A vacuum filter hangs beside a crane's column, and we need what closes its can below and holds it up. The can is a stainless tube, 120 mm outside with a 2 mm wall. Take the column's face and the can's lower edge as datums.

The can's axis is 130 mm out from the face. The face is 140 mm wide with corners of 10 mm radius, and has two M6 threads, 90 mm apart, 38 mm below the can's edge. A 45 mm hose stub enters from below on the can's axis and must be joined airtight.

Inside there is up to 40 kPa of vacuum. Filter and hose together weigh about 50 N. The store is damp, and everything is wiped down. Sixty a year.

Bottom and bracket can be one piece, which saves a joint and a dirt trap. I cut a 5 mm sheet of 304 by laser and bend it once.

The level part ends in a 126 mm disc round the can's axis. This leaves a 3 mm ledge outside the can for an airtight weld. A 45.25 mm hole in the middle takes the stub. The sheet runs back to the column at the same 126 mm width and turns down with a 6 mm inside radius. The leg reaches 60 mm below the can's edge, so the two 6.6 mm holes at 38 mm lie on flat metal, clear of the bend.

The weight bends the sheet with 50 N × 130 mm = 6.5 N m. Over 126 × 5 mm that is about 12 MPa, so it needs no gusset.

CAD program (CadQuery, mm):

```python
"""Filter shelf. The can's bottom, bent down against the column.

The origin lies on the can's axis, level with its lower edge; z points up, and the column's face is at x = -130.
"""

import cadquery as cq

COLUMN_W = 140
HOSE_BORE = 45
FILTER_X = 200
SHELF_D, SHELF_T, SHELF_R, SHELF_DROP, SHELF_M, SHELF_PITCH, SHELF_BOLT_DROP = 126, 5, 6, 60, 6, 90, 38
CLEAR = {4: 4.5, 5: 5.5, 6: 6.6, 8: 9, 10: 11, 12: 13.5, 16: 17.5}

SHELF_BACK = COLUMN_W / 2 - FILTER_X
STUB_HOLE = HOSE_BORE + 0.25

shelf = (
    cq.Workplane("XZ")
    .polyline([(0, 0), (SHELF_BACK, 0), (SHELF_BACK, -SHELF_DROP), (SHELF_BACK + SHELF_T, -SHELF_DROP), (SHELF_BACK + SHELF_T, -SHELF_T), (0, -SHELF_T)])
    .close()
    .extrude(SHELF_D / 2, both=True)
    .edges(cq.selectors.NearestToPointSelector((SHELF_BACK + SHELF_T, 0, -SHELF_T)))
    .fillet(SHELF_R)
    .edges(cq.selectors.NearestToPointSelector((SHELF_BACK, 0, 0)))
    .fillet(SHELF_R + SHELF_T)
)
shelf = (
    shelf.union(cq.Workplane("XY").circle(SHELF_D / 2).extrude(-SHELF_T))
    .copyWorkplane(cq.Workplane("XY"))
    .circle(STUB_HOLE / 2)
    .cutBlind(-SHELF_T)
    .copyWorkplane(cq.Workplane("YZ", origin=(SHELF_BACK, 0, 0)))
    .pushPoints([(side * SHELF_PITCH / 2, -SHELF_BOLT_DROP) for side in (-1, 1)])
    .circle(CLEAR[SHELF_M] / 2)
    .cutBlind(SHELF_T)
)

result = shelf
```
